Design the cap through which a motor's power lead leaves. It sits on the housing's flat; the datum is midway between its two screws, x rearward.

Below it are M2.5 threads at (0, ±9), a wire opening from x = −0.7 to 7.7 and 10.4 wide, and a 1 mm gasket that wants a fifth of squeeze. The 7 mm lead leaves forward, along the flat, in a rubber grommet with an 8.8 mm neck, to be squeezed 0.2 a side. Behind the grommet's 0.8 mm flange a brass ferrule is crimped on the lead: hexagon 9.6 across flats, 1 mm thick, barrel reaching 6 mm back. The wires then bend down at 5.5 mm radius.

A plate 18.4 wide is pushed in from below behind the hexagon. It ends 3 mm from the front wall and needs a stop at its outer ends.

The lead is pulled with 50 N. The cap may stand 20 mm high. Coolant splashes, 98 C, 50,000 a year.

The pull comes first. The lead's hole is 8.4 mm, so the 9.6 hexagon cannot pass, and the 1.9 mm front wall carries 50 / (π × 8.4 × 1.9) = 1 MPa in shear. Bending asks more: held by the roof alone, 5.2 mm above the lead's axis and 20 mm wide, the wall sees 6 × 50 × 5.2 / (20 × 1.9²) = 22 MPa. PBT-GF30 bears some 60 MPa at 98 C, so the wall holds.

PBT-GF30 is stiff at 98 C and resists coolant. The cap is moulded with its open side towards the core, with 1.5° of draft; one slide forms the lead's hole.

Height adds up from the flat. With the lead's axis at 6.4, the hexagon clears the gasket and its top comes to 11.2. A small gap and the roof make 13.5. The length in front, 16 mm, holds the ferrule and the start of the wires' bend.

A rebate 0.8 deep takes the gasket, and the rim round it lands on metal and sets the squeeze. Two ribs behind the plate's outer ends stop it and leave the middle open for the ferrule.

The screw heads sit in side pockets at 8.5 mm, below the roof, so a driver reaches them from above. The back slopes.

The model, in build123d:

```python
"""Power cap."""

import math
from build123d import *

FRAME = 80
POWER = dict(at=91, seat=FRAME / 2, front=-16, back=9.5, width=24, height=13.5, slope=3, screw_y=9, screw_z=8.5, screw_l=12, cable=7, collar=3, crimp=6, window=(0.3, 6.7, 8.4))
CAP_WALL, CAP_R, CAP_DRAFT, CAP_KNEE, CAP_NOTCH, CABLE_Z = 1.9, 1.8, 1.5, 5.5, 5.4, 6.4
GASKET_ROOM = 0.8
CAP_LIP = 0.8
GROMMET_WALL = 0.9
GROMMET_SQUEEZE = 0.2
GROMMET_FLANGE_T = 0.8
FERRULE_FLANGE_T = 1
KEEPER_WALL, KEEPER_PLAY, KEEPER_RIB_T, KEEPER_RIB_Y = 1.2, 0.1, 1.2, 6
KEEPER_TO = GROMMET_FLANGE_T + FERRULE_FLANGE_T + KEEPER_WALL


def tan(degrees):
    return math.tan(math.radians(degrees))


def outline(*corners, plane=Plane.XZ):
    """A closed outline through (a, b) or (a, b, corner radius); on XZ, a is x and b is z."""
    with BuildSketch() as flat:
        with BuildLine():
            Polyline(*[c[:2] for c in corners], close=True)
        make_face()
        for a, b, radius in (c for c in corners if len(c) == 3):
            fillet(flat.vertices().sort_by_distance((a, b, 0))[0], radius)
    return plane * flat.sketch


def cap_plan(outlet, inset):
    with BuildSketch() as plan:
        with Locations(((outlet["front"] + outlet["back"]) / 2, 0)):
            RectangleRounded(outlet["back"] - outlet["front"] - 2 * inset, outlet["width"] - 2 * inset, max(CAP_R - inset, 0.8))
    return plan.sketch


def cap_block(outlet, inset):
    """The cap's outside or, inset by its wall, its room."""
    back, top = outlet["back"] - inset, outlet["height"] - inset
    with BuildPart() as block:
        extrude(cap_plan(outlet, inset), amount=top, taper=CAP_DRAFT)
        fillet(block.faces().sort_by(Axis.Z)[-1].edges(), 0.4 if inset else 1)
        if outlet["slope"]:
            extrude(outline((back, CAP_KNEE), (back, top + 1), (back - outlet["slope"], top + 1)), amount=outlet["width"], both=True, mode=Mode.SUBTRACT)
    return block.part


def screw_pockets(outlet, width, z):
    with BuildSketch(Plane.XY.offset(z)) as pockets:
        with Locations(*[(0, side * (outlet["screw_y"] + 3)) for side in (-1, 1)]):
            SlotCenterToCenter(6, width, rotation=90)
    return pockets.sketch


def wall_inside(outlet):
    return outlet["front"] + CAP_WALL + CABLE_Z * tan(CAP_DRAFT)


def cap_room(outlet):
    """What the core of a cap's mould forms: the room, the gasket's rebate and the screw holes."""
    with BuildPart() as room:
        add(cap_block(outlet, CAP_WALL))
        extrude(screw_pockets(outlet, CAP_NOTCH + 1.8, 0), amount=outlet["height"], taper=-1, mode=Mode.SUBTRACT)
        if outlet is POWER:  # two ribs stop the keeper, the plate behind the hexagon
            with BuildSketch():
                with GridLocations(1, outlet["width"], 1, 2):
                    with Locations((wall_inside(outlet) + KEEPER_TO + 1.5 * KEEPER_PLAY, 0)):
                        RectangleRounded(KEEPER_RIB_T, outlet["width"] - 2 * KEEPER_RIB_Y, 0.3, align=(Align.MIN, Align.CENTER))
            extrude(amount=outlet["height"], taper=-0.5, mode=Mode.SUBTRACT)
        extrude(cap_plan(outlet, CAP_LIP), amount=GASKET_ROOM, taper=CAP_DRAFT)
        with BuildSketch():
            with GridLocations(1, 2 * outlet["screw_y"], 1, 2):
                Circle(3 / 2)
        extrude(amount=outlet["screw_z"], taper=0.7)
    return room.part


def cable_hole(outlet):
    """What the slide of a cap's mould forms."""
    with BuildPart() as hole:
        with BuildSketch(Plane.YZ.offset(outlet["front"] + CAP_WALL + 0.4)):
            with Locations((0, CABLE_Z)):
                Circle(outlet["cable"] / 2 + GROMMET_WALL - GROMMET_SQUEEZE)
        extrude(amount=-CAP_WALL - 1, taper=-1)
    return hole.part


outlet = POWER

with BuildPart() as part:
    add(cap_block(outlet, 0))
    add(cap_room(outlet), mode=Mode.SUBTRACT)
    extrude(screw_pockets(outlet, CAP_NOTCH, outlet["screw_z"]), amount=6, taper=-1, mode=Mode.SUBTRACT)
    add(cable_hole(outlet), mode=Mode.SUBTRACT)

result = part.part
```
